At one rear corner of a machine guard, a sill closes the 290 mm between a 40 mm post and the sill of the next wall. It lies on a flat steel deck that has M8 threads 60 and 230 mm from the post's face. A 5 mm pane stands along its middle, with its lower edge in a rubber channel that reaches 6 mm below the sill's top; pane and screen weigh about 2.5 kg. The post is already in place, so no key can reach the sill's ends. The neighbouring sills are 40 mm high and wide. We need 36 a year.

Since nothing can be tightened at its ends, the sill is held from above by two bolts into the deck. I saw it 290 mm long from 40 x 40 mm slotted 6063 profile, whose 8.2 mm slot also holds the pane in its rubber.

Bolts and pane share that slot, so the heads have to lie deep. At 60 and 230 mm the lips are opened to 15 mm, and a 9 mm hole goes on through the bar. An M8 button head then bears on the slot's floor, 11 mm down. It is 4.4 mm high, which leaves 6.6 mm above it for the 6 mm of pane and rubber. The openings have a 0.3 mm countersink. The program also taps the bar's one core M8 at both ends, but no screw goes in there, so both threads can be left out.

CAD program (FreeCAD, mm):

```python
"""Back corner sill. It is drawn along z, from the post's face at z = 0, with its top toward +y."""

import FreeCAD as App
import Part
from FreeCAD import Vector

UP = Vector(0, 0, 1)
DOWN = Vector(0, 0, -1)
NY = Vector(0, -1, 0)


def pm(size):
    return -size, size


CLEAR = {3: 3.4, 4: 4.5, 5: 5.5, 6: 6.6, 8: 9, 10: 11, 12: 13.5}
COUNTERBORE = {3: 6.5, 4: 8, 5: 10, 6: 11, 8: 15, 10: 18}
SHEET_BREAK = 0.3
BAR, SLOT, LIP, SLOT_INSIDE, SLOT_FLOOR, SLOT_DEPTH = 40, 8.2, 4, 20, 14, 11
HALF = BAR / 2
CORE = 6.8
CORE_TAP = 24
BAY_WIDE = 570
BAY_BUTTONS = 150
CORNER_BACK = 290


def holes(part, points, d, depth, way=DOWN, lead=0):
    """lead: the width of the chamfer at the mouth."""
    for p in points:
        part = part.cut(Part.makeCylinder(d / 2, depth, p, way))
        if lead:
            part = part.cut(Part.makeCone(d / 2 + lead, d / 2 - 1, lead + 1, p, way))
    return part


def slotted_bar(length):
    """A length of slotted profile along z."""
    bar = Part.makeBox(BAR, BAR, length, Vector(-HALF, -HALF, 0))
    bar = bar.makeFillet(2, [e for e in bar.Edges if e.BoundBox.ZLength > length / 2])

    taper = SLOT_DEPTH - (SLOT_INSIDE - SLOT_FLOOR) / 2
    side = [(SLOT / 2, 0), (SLOT / 2, LIP), (SLOT_INSIDE / 2, LIP), (SLOT_INSIDE / 2, taper), (SLOT_FLOOR / 2, SLOT_DEPTH)]
    outline = side + [(-x, y) for x, y in side[::-1]]
    points = [Vector(x, y - HALF, 0) for x, y in outline]
    slot = Part.Face(Part.makePolygon(points + points[:1])).extrude(Vector(0, 0, length))

    cuts = [slot.rotated(Vector(0, 0, 0), UP, angle) for angle in (0, 90, 180, 270)]
    cuts.append(Part.makeCylinder(CORE / 2, length))
    for x in pm(HALF - 5):
        for y in pm(HALF - 5):
            cuts.append(Part.makeBox(6, 6, length, Vector(x - 3, y - 3, 0)))
    for c in cuts:
        bar = bar.cut(c)
    return bar


def tapped_ends(part, length, m=8, depth=CORE_TAP):
    part = holes(part, [Vector(0, 0, 0)], m, depth, UP)
    return holes(part, [Vector(0, 0, length)], m, depth, DOWN)


def bolt_ways(part, zs, height=BAR):
    """A bolt passes down through the bar; its head goes through the lips and bears on the slot's floor."""
    part = holes(part, [Vector(0, height / 2, z) for z in zs], COUNTERBORE[8], LIP + 1, NY, lead=SHEET_BREAK)
    return holes(part, [Vector(0, height / 2 - SLOT_DEPTH, z) for z in zs], CLEAR[8], height - SLOT_DEPTH, NY)


def plain_bar(length, bolts):
    part = tapped_ends(slotted_bar(length), length)
    return bolt_ways(part, bolts)


def hold_downs(width):
    """Where bolts pass through a sill."""
    edge = BAY_BUTTONS + HALF if width == BAY_WIDE else 60
    return edge, width - edge


width = CORNER_BACK

result = plain_bar(width, bolts=hold_downs(width))
Part.show(result)
```
